A cabinet has a pair of doors but only one lock, which sits in the right door. This piece belongs to the left door and must keep it shut as long as the right one is locked.

Sizes are from the line midway between the doors, and back from their front faces.

- Each door's edge lies 1 mm from the line. Both doors are steel pans 20 mm deep with edges 1.2 mm thick.
- A fixed upright bar stands behind both doors, its front 22.5 mm back.
- The lock's barrel, 19 mm thick, is centred 36 mm to the right of the line, at half the doors' height of 900 mm.
- The right door opens first and closes last.
- A hand may pull the left door with 100 N.
- 60 pieces a year, for indoor use.

Only 2.5 mm lie between the doors' rear edges and the fixed bar, so the piece is a flat plate of 2 mm, which leaves 0.5 mm for paint and movement. It is welded to the rear edge of the left door and reaches 14 mm behind the right one, well short of the lock's barrel.

When the left door is pulled, the plate bears on the right door's edge about 3 mm from its weld. Over its height of 80 mm the stress is 100 x 3.2/(80 x 2²/6) = 6 MPa. It is centred at the lock's height, so the pull goes almost straight to the lock.

I laser-cut it from steel DC01, like the door, so that it welds well and is coated with it. Its corners have 4 mm radii.

The part in OpenSCAD (millimetres):

```openscad
// Door tongue. Reaches from the left door behind the right one, so that one lock holds both.
//
// The origin is the middle of the left door's lower front edge, 170 mm left of the line between the doors; x runs to the right, y up and z to the front.
// LOCK_AT is measured from the same point of the right door.

$fn = 96;

DOOR_W = 338;
DOOR_T = 20;
LOCK_AT = [-134, 450, 0];
TONGUE_X = [DOOR_W / 2 - 9, DOOR_W / 2 + 16];
TONGUE_Y = both(40, LOCK_AT[1]);
TONGUE_T = 2;

function both(half, middle = 0) = [middle - half, middle + half];

module rect(a, b, r) {
    translate([a[0] + r, b[0] + r])
        offset(r)
            square([a[1] - a[0] - 2 * r, b[1] - b[0] - 2 * r]);
}

translate([0, 0, -DOOR_T - TONGUE_T])
    linear_extrude(TONGUE_T)
        rect(TONGUE_X, TONGUE_Y, 4);
```
